- Body of a fanless servo motor. It holds the stator, sheds its heat and joins two end shields. Length 188 mm. Datum: front face.
- Stator stack: 85.08 mm outside, from 45 to 145, put in from the front. It passes on 17 N m. Winding heads, 83 mm across, reach 27.5 mm beyond each end.
- Shields: spigots 84.97 mm, 4.5 long, at both ends; four M5 screws each, at 25 mm sideways and 41 mm up and down from the axis.
- Two cable receptacles on top, at 14.5 and 171.5: 28 mm square bases with O-rings, 16 mm wire holes, M3 screws on a 20 mm square.
- M4 earth screw in the bottom wall, at 12.5.
- Outside, 10 mm screw heads on a 100 mm circle, on the diagonals, need a free way along the body.
- Room: 110 mm square. Dust, splashes, 40 °C air.
- Make 2,000 a year.

With no fan, the outside has to be ribbed along its whole length. An extrusion gives that for a cheap die: 6063-T6, sawn, bored and tapped. The section is 100 mm square. The top keeps a flat 37 mm wide for the receptacles.

The corners are cut back to 44.6 mm from the axis, so the 10 mm screw heads just pass. The price is a wall of about 2 mm there.

The extruded bore of 83 mm is turned to 85 for the stack, up to a stop of 84 mm at 145. The stack grips by 0.08 mm. Heated by 130 K, the bore grows 0.25 mm and slips over it. In service the grip fades a little above 100 °C, so the joint also needs adhesive.

The M5 core holes are extruded right through and tapped at each end. The M3 holes are blind, because they lie outside the O-rings.

The model, in CadQuery:

```python
"""Motor housing."""

import math
import cadquery as cq

PITCH = {3: 0.5, 4: 0.7, 5: 0.8, 6: 1, 12: 1.75}  # metric coarse threads
LEAD_IN = 0.5
AIR = 160  # a diameter outside every blank
CASE_ANGLES = (0, 90, 180, 270)
NOTCH_WALL, NOTCH_FLOOR = 30, 44.6  # room for the flange screws' heads
SHIELD_SPIGOT_L = 4.5
TIE_Y = 25
TIE_Z = 41
TIE_THREAD = 14
TIES = [(i * TIE_Y, j * TIE_Z) for i, j in ((1, 1), (-1, 1), (-1, -1), (1, -1))]
HOUSING_SIDE, HOUSING_L, RIB_EDGE = 100, 188, 33.5
SIDE_GROOVES = [(3.2, 3.2, 3.5), (9, 3.6, 4), (16.3, 4.2, 5.5), (24.4, 5, 6.5), (30, 1.5, 2)]
TOP_GROOVES = [(20, 3, 3), (26, 3.6, 4), (30, 1.5, 2)]
BOTTOM_GROOVES = [(at, wide, min(deep, 4)) for at, wide, deep in SIDE_GROOVES[1:]]  # the middle stays solid for the earth screw
RIB_TIP_R = 0.7
STATOR_STOP_D = 84
STACK_AT = 45
POWER_AT, SIGNAL_AT, LEAD_HOLE = 14.5, 171.5, 16
EARTH_AT, EARTH_SEAT, EARTH_SPOT = 12.5, 42.6, 11.5  # M4 in the bottom wall; a straight driver reaches it through the power leads' hole
STATOR_D = 85
STACK_L = 100
BASE_SCREWS = 20
BASE_THREAD = 5


def polar(radius, angle):
    return radius * math.cos(math.radians(angle)), radius * math.sin(math.radians(angle))


def corners(rows):
    """A turned outline as (radius, z) points, with its chamfers worked in."""
    points, out = [(row[0] / 2, row[1]) for row in rows], []
    for k, row in enumerate(rows):
        if len(row) == 2:
            out.append(points[k])
            continue
        for near in (points[k - 1], points[(k + 1) % len(rows)]):
            share = row[2] / math.dist(points[k], near)
            out.append(tuple(a + (b - a) * share for a, b in zip(points[k], near)))
    return out


def turned(rows):
    return cq.Workplane("XZ").polyline(corners(rows)).close().revolve(360, (0, 0), (0, 1))


def blends(points):
    """For each (x, y, radius) corner of an outline: start, middle and end of its arc."""
    out = []
    for k, (x, y, r) in enumerate(points):
        here = cq.Vector(x, y)
        back, on = ((cq.Vector(*p[:2]) - here).normalized() for p in (points[k - 1], points[(k + 1) % len(points)]))
        half = math.acos(back.dot(on)) / 2
        arc = (
            here + back * (r / math.tan(half)),
            here + (back + on).normalized() * (r / math.sin(half) - r),
            here + on * (r / math.tan(half)),
        )
        out.append([(p.x, p.y) for p in arc])
    return out


def rounded(points):
    arcs = blends(points)
    outline = cq.Workplane("XY").moveTo(*arcs[-1][-1])
    for start, middle, end in arcs:
        outline = outline.lineTo(*start).threePointArc(middle, end)
    return outline.close()


def drill_depth(size, thread):
    return thread + 2.5 * PITCH[size]


def housing_section():
    """The extrusion's outside as (x, y, corner radius), side by side round from +x."""
    half, inner, points = HOUSING_SIDE / 2, NOTCH_FLOOR * math.sqrt(2) - NOTCH_WALL + 0.3, []
    for angle, grooves in zip(CASE_ANGLES, (SIDE_GROOVES, TOP_GROOVES, SIDE_GROOVES, BOTTOM_GROOVES)):
        side = []
        for at, wide, deep in grooves:
            tip, root = min(RIB_TIP_R, wide / 3), round(wide * 0.3, 1)
            side += [(half, at - wide / 2, tip), (half - deep, at - wide * 0.38, root), (half - deep, at + wide * 0.38, root), (half, at + wide / 2, tip)]
        side += [(half, RIB_EDGE, 1.5), (inner, NOTCH_WALL - 0.3, 1)]
        c, s = polar(1, angle)
        points += [(round(x * c - y * s, 3), round(x * s + y * c, 3), r) for x, y, r in [(x, -y, r) for x, y, r in side[::-1]] + side]
    return points


def motor_housing_outline():
    stop, register = STACK_AT + STACK_L, HOUSING_L - SHIELD_SPIGOT_L - 1
    return [(STATOR_D, 0, LEAD_IN), (AIR, 0), (AIR, HOUSING_L), (STATOR_D, HOUSING_L, LEAD_IN), (STATOR_D, register), (STATOR_STOP_D, register), (STATOR_STOP_D, stop), (STATOR_D, stop)]


housing = rounded(housing_section()).extrude(HOUSING_L).intersect(turned(motor_housing_outline()))

housing = (
    housing.copyWorkplane(cq.Workplane("XY", origin=(0, 0, HOUSING_L)))
    .pushPoints(TIES)
    .hole(5 - PITCH[5])  # extruded screw channels
    .pushPoints(TIES)
    .hole(5, TIE_THREAD)
    .copyWorkplane(cq.Workplane("XY", origin=(0, 0, TIE_THREAD)))
    .pushPoints(TIES)
    .hole(5, TIE_THREAD)
)

leads = [(POWER_AT, 0), (SIGNAL_AT, 0)]
base_screws = [(at + i * BASE_SCREWS / 2, j * BASE_SCREWS / 2) for at, _ in leads for i in (-1, 1) for j in (-1, 1)]
housing = (
    housing.copyWorkplane(cq.Workplane("ZX", origin=(0, HOUSING_SIDE / 2, 0)))
    .pushPoints(leads)
    .cskHole(LEAD_HOLE, LEAD_HOLE + 2 * LEAD_IN, 90, 12)
    .pushPoints(base_screws)
    .cboreHole(3 - PITCH[3], 3, BASE_THREAD, drill_depth(3, BASE_THREAD))  # blind, because they lie outside the O-ring
)

earth = cq.Workplane("ZX", origin=(0, -EARTH_SEAT, EARTH_AT))
housing = housing.cut(earth.circle(EARTH_SPOT / 2).extrude(2))
housing = housing.cut(earth.circle(2).extrude(EARTH_SEAT - HOUSING_SIDE / 2))  # M4, right through; the screw is set in sealant

result = housing
```
